A battery toy is switched by a rear lever that a child flicks with about 3 N, from 32° above level (on) to 28° below (off). All sizes are from its pivot. Two open-topped bearing slots, 3.65 mm wide, stand from 3.3 to 4.6 mm either side of the middle. Once the lever is in, keepers in the cover above close them 1.8 mm over the pivot and hold it down against the ball below. In front, a sprung bronze leaf 5 mm wide leans 5° toward the pivot, and the circuit closes when its face is pushed 4.2 mm away; allow at least 0.5 mm beyond that point both ways. Straight below, a 4 mm ball is sprung upward with 3.5 N when its centre is 6.4 mm down, rising to 5.5 N when pushed down 1.9 mm further; its guide's top is 5.5 mm down, with a slot 1.8 mm wide to 7 mm down. The stops suit edges 2.8 mm either side of the lever's centre line. The lever leaves through a 6.4 mm slot in a wall 8.4 mm behind the pivot. Yearly need: 100,000.

The lever rubs on bronze, steel and plastic at every flick, so it is moulded in acetal, which slides dry.

Two flats on its cam lie on the leaf in turn, 60° apart. One is 5.0 mm from the pivot and the other 3.3 mm, so the contact is overdriven by 0.8 mm when on and open by 0.9 mm when off.

Under the pivot a pointed fin, 1.4 mm thick, runs in the guide's slot. At half swing its tip pushes the ball down about 1.9 mm; past it, the spring snaps the lever on to its stop. I estimate 3 N at the finger end, to be measured.

The body is 6 mm wide and reaches 19.8 mm from the pivot, well clear of the wall. Its trunnions are 3.4 mm across, with 0.25 mm of play. It is parted in its middle plane, and its arm is cored from both sides to a 1.2 mm web, which keeps the walls there even.

The model, in build123d:

```python
"""Switch lever. Its origin is its pivot and it points along +x. Two flats of its cam lie on the leaf in turn, and the detent's ball rides over the fin under it."""

from math import cos, radians, sin, tan
from build123d import *

DRAFT = 0.7
RIB = 1.2
LEAD = 0.3  # lead-in chamfers
END_PLAY = 0.2
LEAF_LEAN = 5
LEVER_LENGTH = 17
LEVER_W = 6
LEVER_R = 2.8
LEVER_ANGLE = 32
LEVER_SWING = 60
CAM_ON, CAM_OFF, TRUNNION_D, TRUNNION_LENGTH = 5, 3.3, 3.4, 1.8  # the contacts overtravel 0.8 and open 0.9
FIN_T, FIN_FLANK_R, FIN_OFFSET, FIN_SPREAD, FIN_TIP_R = 1.4, 6.5, 4.6, 70, 0.3  # the detent's flanks rise at 32 degrees


def polar(radius, angle, centre=(0, 0)):
    return centre[0] + radius * cos(radians(angle)), centre[1] + radius * sin(radians(angle))


def lean(height, draft=DRAFT):
    """What the draft takes off a face of that height."""
    return abs(height) * tan(radians(draft))


BEARING_X = (LEVER_W / 2 + END_PLAY, LEVER_W / 2 + TRUNNION_LENGTH)
FIN_ANGLE = 270 - LEVER_ANGLE + LEVER_SWING / 2  # the fin points straight down at half swing


def pad(plan, z0, z1, mode=Mode.ADD, draft=DRAFT, plane=Plane.XY):
    """Extrudes a sketch from z0 to z1; its sides lean in by the draft on the way."""
    way = plane.z_dir * (1 if z1 > z0 else -1)
    for face in (plane.offset(z0).location * plan).faces():
        solid = Solid.extrude(face, way * abs(z1 - z0))
        sides = [f for f in solid.faces() if abs(f.normal_at().dot(way)) < 0.5]
        add(solid.draft(sides, Plane(face.center(), z_dir=way), draft) if draft else solid, mode=mode)


def post(at, d, z0, z1, mode=Mode.ADD, draft=DRAFT, plane=Plane.XY):
    """A round boss or cored hole, d across at z0."""
    with BuildSketch() as plan, Locations(at):
        Circle(d / 2)
    pad(plan.sketch, z0, z1, mode, draft, plane)


def outline(corners):
    """A sketch through corners (x, y), rounded where they are (x, y, radius)."""
    with BuildSketch() as plan:
        with BuildLine():
            Polyline([c[:2] for c in corners], close=True)
        make_face()
        for x, y, radius in (c for c in corners if len(c) > 2 and c[2]):
            fillet(plan.vertices().sort_by_distance((x, y, 0))[0], radius)
    return plan.sketch


def turned(corners, mode=Mode.ADD, at=(0, 0), plane=Plane.XY):
    """Revolves a section of (radius, z) corners about the plane's normal."""
    with BuildPart() as body:
        revolve(Plane.XZ.location * outline(corners), Axis.Z)
    add(plane.location * Pos(*at) * body.part, mode=mode)


def peg(at, d, z0, z1, draft=0):
    """A peg or journal, d across at half its length, its end at z1 chamfered. The short trunnions have no draft."""
    taper, back = lean(z1 - z0, draft) / 2, z1 - LEAD if z1 > z0 else z1 + LEAD
    turned([(0, z0), (d / 2 + taper, z0), (d / 2 - taper, back), (d / 2 - taper - LEAD, z1), (0, z1)], at=at)


def sector(inner, outer, start, end):
    with BuildSketch() as plan:
        with BuildLine():
            for radius in (inner, outer):
                CenterArc((0, 0), radius, start, end - start)
            for angle in (start, end):
                Line(polar(inner, angle), polar(outer, angle))
        make_face()
    return plan.sketch


on = 180 - LEAF_LEAN - LEVER_ANGLE
swing = radians(LEVER_SWING)
on_foot, off_foot = polar(CAM_ON, on), polar(CAM_OFF, on + LEVER_SWING)
corner = polar((CAM_OFF - CAM_ON * cos(swing)) / sin(swing), on + 90, on_foot)
with BuildPart() as lever:
    with BuildSketch() as plan:
        add(outline([(0, LEVER_R), polar(1, on - 90, on_foot), (*corner, 0.4), polar(1, on + LEVER_SWING + 90, off_foot), (0, -LEVER_R), (LEVER_LENGTH, -LEVER_R), (LEVER_LENGTH, LEVER_R)]))
        with Locations((LEVER_LENGTH, 0)):
            Circle(LEVER_R)
            Circle(LEVER_R - RIB, mode=Mode.SUBTRACT)
    with BuildSketch() as pocket:  # cored from both sides down to a web
        SlotCenterPoint((LEVER_LENGTH / 2, 0), (LEVER_LENGTH - 2 * LEVER_R + RIB, 0), 2 * (LEVER_R - RIB))
    with BuildSketch() as fin:
        add(sector(1, 2 * FIN_FLANK_R, FIN_ANGLE - 90, FIN_ANGLE + 90))
        for way in (-1, 1):
            with Locations(polar(FIN_OFFSET, FIN_ANGLE + way * FIN_SPREAD)):
                Circle(FIN_FLANK_R, mode=Mode.INTERSECT)
        fillet(fin.vertices().sort_by(Axis.Y)[0], FIN_TIP_R)
    pad(fin.sketch, -FIN_T / 2, FIN_T / 2, draft=0)
    for way in (-1, 1):
        pad(plan.sketch, 0, way * LEVER_W / 2)
        peg((0, 0), TRUNNION_D, 0, way * BEARING_X[1])
    for way in (-1, 1):
        post((0, 0), TRUNNION_D - 1.8, way * BEARING_X[1], way * RIB / 2, Mode.SUBTRACT)
        pad(pocket.sketch, way * LEVER_W / 2, way * RIB / 2, Mode.SUBTRACT)

result = lever.part
```
